A low side rail keeps boxes on the deck of an outdoor cargo vehicle, and this part holds it up. Its foot stands on the flat top of a steel frame tube 40 mm wide; the rail, a 25 mm square steel tube, has its underside 155 mm above that. A lashing ring of 6 mm plate bears on the face toward the vehicle's front or rear, 16 to 36 mm above the foot. In the worst case, on a 20 degree side slope, the whole 300 kg load leans on one post with 1.0 kN, 167.5 mm above the foot; the ring's pull stays within the same force. It stands in rain and mud, and 900 are used a year.

A short cantilever with a force at its top wants a hollow section. I take 25 x 25 x 2 mm box tube in S235, as wide as the rail, so that the sides run flush and weld without a step. It is sawn square to 155 mm and welded at both ends.

The section modulus is about 1,230 mm³. The bending stress at the foot is 1,000 x 167.5 / 1,230 = 136 MPa, a little over half the yield strength. The flat faces also give the lashing ring a straight seat.

Welding closes the tube at both ends, so a 4 mm hole in one wall, 12 mm above the foot, lets the heated air out. At that height the stress is about 140 MPa with the hole counted, still well below yield. Left open, the hole also lets rain in, and up to 10 mm of water then stands below its edge and rusts the bare steel at the foot, where the post is stressed most. So I have it filled with polyurethane sealant once the post is welded, painted and dry inside.

The part in FreeCAD (millimetres):

```python
"""Rail post."""

import FreeCAD as App
import Part
from FreeCAD import Vector

WALL = 2
TUBE_R = 3
RAIL = 25
POST_H = 155
VENT_HOLE = 4  # for welding; filled with sealant after painting
VENT_AT = 12


def rounded_box(width, depth, height, radius):
    box = Part.makeBox(width, depth, height, Vector(-width / 2, -depth / 2, 0))
    upright = [e for e in box.Edges if e.BoundBox.ZLength > height / 2]
    return box.makeFillet(radius, upright)


def box_section(width, depth, height):
    outer = rounded_box(width, depth, height, TUBE_R)
    inner = rounded_box(width - 2 * WALL, depth - 2 * WALL, height, TUBE_R - WALL)
    return outer.cut(inner)


post = box_section(RAIL, RAIL, POST_H)
vent = Part.makeCylinder(VENT_HOLE / 2, RAIL, Vector(0, 0, VENT_AT), Vector(1, 0, 0))
post = post.cut(vent)

result = post
Part.show(result)
```
